Two cross rails carry the overhead deck of a cable-coiling machine, on which a gripper carriage runs; 240 are needed a year. Each is welded between two side rails, 40 mm high, whose inner faces are 700 mm apart, with the tops level. Measured from mid-length, the deck's M5 screws come down on the rail's centreline at -320, 60 and 320 mm, and can be reached only from above. On the front rail, two M6 screw ends may come through the deck at -163 and -117 mm, 10.5 mm behind the centreline. The worst load is 250 N at mid-span, and sag must stay below 0.3 mm because the grippers pass close over their target.

Sag decides this rail, not strength. A 40 × 40 × 2 mm steel tube has a second moment of about 70,000 mm⁴. Taken as simply supported over 700 mm, 250 N bends it 0.12 mm, and the welded ends will reduce that. The tube matches the side rails' height, so it is sawn square to 700 mm and welded with its top level.

A 2 mm wall is too thin for an M5 thread and nobody can reach a nut inside. The three deck positions therefore get 7 mm holes, slightly countersunk, for flush blind rivet nuts that leave the top flat. Two 10 mm holes in the top wall give the M6 screw ends room. Both rails get them, so there is only one part to drill and no front or rear version to mix up. One side also has a 4.5 mm hole at mid-length.

CAD program (build123d, mm):

```python
"""Deck rail."""

import math
from functools import cache
from build123d import *

def grid(us, vs):
    return [(u, v) for u in us for v in vs]


def both(half, middle=0):
    return (middle - half, middle + half)


def moved(points, du, dv):
    return [(u + du, v + dv) for u, v in points]


WIDTH = 780
TUBE, TUBE_WALL, TUBE_RADIUS = 40, 2, 3
SIDE = WIDTH / 2
INSIDE = SIDE - TUBE
DECK_RAIL_Y = (80, 750)
VENT = 4.5  # lets the air out of a tube while it is welded
RIVET_NUT_SIZES = {4: (6.1, 3, 11), 5: (7, 4, 12)}  # flush head: its hole, the depths at which its thread starts and ends
LINE_X, WIND_Y, TIE_Y = -25, 200, 500
DECK_SCREW_X = (-320, 60, 320)
TRAVEL = TIE_Y - WIND_Y
RAIL_X = (-175, -55)
CARRIAGE_Y = (-85, 100)
SCREW_X = sum(RAIL_X) / 2
RISER_LONG = 25
RISER_Y = (CARRIAGE_Y[0] - TRAVEL - 12 - RISER_LONG / 2, CARRIAGE_Y[1] + 12 + RISER_LONG / 2)
RISER_SCREWS = grid(both(23), (0,))
AXES = {"X": Vector(1, 0, 0), "Y": Vector(0, 1, 0), "Z": Vector(0, 0, 1)}
CUT = Mode.SUBTRACT


def spot(point, axis, level):
    u, v = point
    return Vector({"X": (level, u, v), "Y": (u, level, v), "Z": (u, v, level)}[axis])


def across(axis, level):
    return {"X": Plane.YZ.offset(level), "Y": Plane.XZ.offset(-level), "Z": Plane.XY.offset(level)}[axis]


def way_of(way):
    return AXES[way[1]] * (1 if way[0] == "+" else -1) if isinstance(way, str) else Vector(way)


def seats(points, way, level):
    """Places on a face, each with its z along the way."""
    return [Plane(spot(p, way[1], level), z_dir=way_of(way)).location for p in points]


def pull(sketch, axis, start, end, mode):
    extrude(sketch.sketch, amount=abs(end - start), dir=AXES[axis] * math.copysign(1, end - start), mode=mode)


def plate(us, vs, axis, start, end, radius=0, mode=Mode.ADD):
    with BuildSketch(across(axis, start)) as sketch:
        with Locations((sum(us) / 2, sum(vs) / 2)):
            Rectangle(abs(us[1] - us[0]), abs(vs[1] - vs[0]))
        if radius:
            fillet(sketch.vertices(), radius)
    pull(sketch, axis, start, end, mode)


def rounds(d, points, axis, start, end, mode=Mode.ADD):
    with BuildSketch(across(axis, start)) as sketch:
        with Locations(*points):
            Circle(d / 2)
    pull(sketch, axis, start, end, mode)


def holes(d, points, axis, start, end):
    rounds(d, points, axis, start, end, CUT)


def turned(profile, places=(Pos(),), mode=Mode.ADD):
    """A profile of (diameter, z), revolved about the z of each place."""
    with BuildPart() as shape:
        with BuildSketch(Plane.XZ):
            Polygon(*((d / 2, z) for d, z in profile), align=None)
        revolve(axis=Axis.Z)
    add([place * shape.part for place in places], mode=mode)


def tube(axis, span, us, vs):
    plate(us, vs, axis, *span, TUBE_RADIUS)
    plate((us[0] + TUBE_WALL, us[1] - TUBE_WALL), (vs[0] + TUBE_WALL, vs[1] - TUBE_WALL), axis, *span, TUBE_RADIUS - TUBE_WALL, CUT)


def wall_holes(d, points, way, face):
    """Holes through the one wall of a tube that faces this way."""
    holes(d, points, way[1], face, face - TUBE_RADIUS * way_of(way).dot(AXES[way[1]]))


def rivet_nut_holes(points, way, face, d=5):
    hole = RIVET_NUT_SIZES[d][0]
    turned([(0, 0), (hole + 1, 0), (hole, -0.5), (hole, -TUBE_RADIUS), (0, -TUBE_RADIUS)], seats(points, way, face), CUT)


HALF = TUBE / 2


def cross_rail():
    tube("X", both(INSIDE), both(HALF), (0, TUBE))
    wall_holes(VENT, [(0, HALF)], "+Y", HALF)


@cache
def make_deck_rail():
    with BuildPart() as piece:
        cross_rail()
        rivet_nut_holes(grid(DECK_SCREW_X, (0,)), "+Z", TUBE)
        wall_holes(10, moved(RISER_SCREWS, LINE_X + SCREW_X, TIE_Y + RISER_Y[0] - DECK_RAIL_Y[0]), "+Z", TUBE)  # room for the screws' tips
    return piece.part


result = make_deck_rail()
```
